This is the contact end of a cable lug that carries 200 A from an aluminium crimp barrel, 15.9 mm across, to a copper probe at right angles to it. The barrel is welded on 16 mm below the probe's axis. The probe has a 3/8-16 UNC stud, 14.4 mm long, with full thread from 2.5 to 12.3 mm behind a 12.3 mm shoulder, which seats 6.3 mm from the cable axis and is tightened with up to 13.6 N·m. The lug is pushed blind up a 19 mm rubber bore, and the fitter may have it either way round. Yearly volume is 100,000.

At 13.6 N·m the stud pulls with about 13.6 / (0.2 × 0.0095) = 7.1 kN. Under the shoulder that presses on some 43 mm², or 165 MPa. Soft copper would give way, so I part the head from drawn copper bar. Copper also keeps the screwed joint in one metal.

The bar is 18 mm, which passes the 19 mm bore, and the top edge is chamfered by 1 mm to lead the way. Two flats are milled 12.6 mm apart, each 6.3 mm from the axis. The thread goes right through and both sides are countersunk to 9.8 mm, so the probe can seat on either flat. About 9 mm of the stud's full thread engages.

Below the flats 7 mm stay fully round. That end is friction welded to the barrel while both are solid, and the weld upsets only the softer aluminium. Milling and tapping follow.

The part in CadQuery (millimetres):

```python
"""Lug head."""

import cadquery as cq

IN = 25.4
LUG_D, LUG_TOP, WELD_Z, LUG_CHAMFER = 18, 10, -16, 1
FLAT_X, FLAT_Z = 6.3, -9
LEAD_D = 9.8  # countersunk in both flats, so that either may face the probe
THREAD_D = 3 / 8 * IN

flats = (
    cq.Workplane("XY", origin=(0, 0, FLAT_Z))
    .pushPoints([(-FLAT_X - LUG_D / 2, 0), (FLAT_X + LUG_D / 2, 0)])
    .rect(LUG_D, LUG_D)
    .extrude(LUG_TOP - FLAT_Z)
)

result = (
    cq.Workplane("XY", origin=(0, 0, WELD_Z))
    .circle(LUG_D / 2)
    .extrude(LUG_TOP - WELD_Z)
    .faces(">Z")
    .edges()
    .chamfer(LUG_CHAMFER)
    .cut(flats)
    .copyWorkplane(cq.Workplane("YZ", origin=(FLAT_X, 0, 0)))
    .cskHole(THREAD_D, LEAD_D, 90)
    .copyWorkplane(cq.Workplane("ZY", origin=(-FLAT_X, 0, 0)))
    .cskHole(THREAD_D, LEAD_D, 90)
)
```
